Two worm drives turn and tilt the robot's cameras. In each, one small ball bearing takes the worm's thrust both ways: a lip in the aluminium post holds its outer ring one way, and this part must hold it the other way. The same part has to serve both drives.

Everything is centred on the worm's axis. The bearing is 5 × 11 × 5 mm and lies flush with the post's face; its inner ring is 6.9 mm across. A nut on the worm, 8.1 mm over its corners, turns right in front of the bearing. Both post faces offer at least 23 × 16 mm round the axis, and nothing should overhang them. M2.5 threads can be put anywhere in solid metal.

In use the thrust reaches 120 N, in the pan drive. It is dry, with a little grease about. 200 a year.

A flat plate over the bearing is enough, because the ring already lies flush with the post. I laser-cut it from 1.5 mm stainless sheet and tumble the edges.

The 9.5 mm hole lets the nut turn with 0.7 mm to spare and leaves 0.75 mm of the outer ring covered all round. It touches nothing that rotates.

Two M2.5 screws stand 17 mm apart. Their threads clear the bearing's seat by 1.75 mm. The plate is 23 × 14 mm with rounded corners, so it stays within both posts.

Its weakest section is across the hole, where 4.5 mm of width remains. Taken as free to tilt at the screws, 120 N bends it with 60 × (8.5 - 3.3) = 312 N mm, which gives about 185 MPa. That is below the sheet's yield of 205 MPa, and the clamped ends lower it further.

The part in CadQuery (millimetres):

```python
"""Keeper."""

import cadquery as cq

CLEARANCE = {2.5: 2.9, 3: 3.4, 4: 4.5, 5: 5.5, 6: 6.6}
POST_HALF = 11.5
POST_HOLE = 9.5
KEEPER_T, KEEPER_W, KEEPER_SCREWS = 1.5, 14, 17
BOTH = (-1, 1)


keeper_screws = [(s * KEEPER_SCREWS / 2, 0) for s in BOTH]


def make_keeper():
    """Holds a thrust bearing's outer ring against the lip of its seat."""
    return (
        cq.Workplane("XY")
        .rect(2 * POST_HALF, KEEPER_W)
        .extrude(KEEPER_T)
        .edges("|Z")
        .fillet(3)
        .faces(">Z")
        .workplane(origin=(0, 0, KEEPER_T))
        .hole(POST_HOLE)
        .pushPoints(keeper_screws)
        .hole(CLEARANCE[2.5])
    )


result = make_keeper()
```
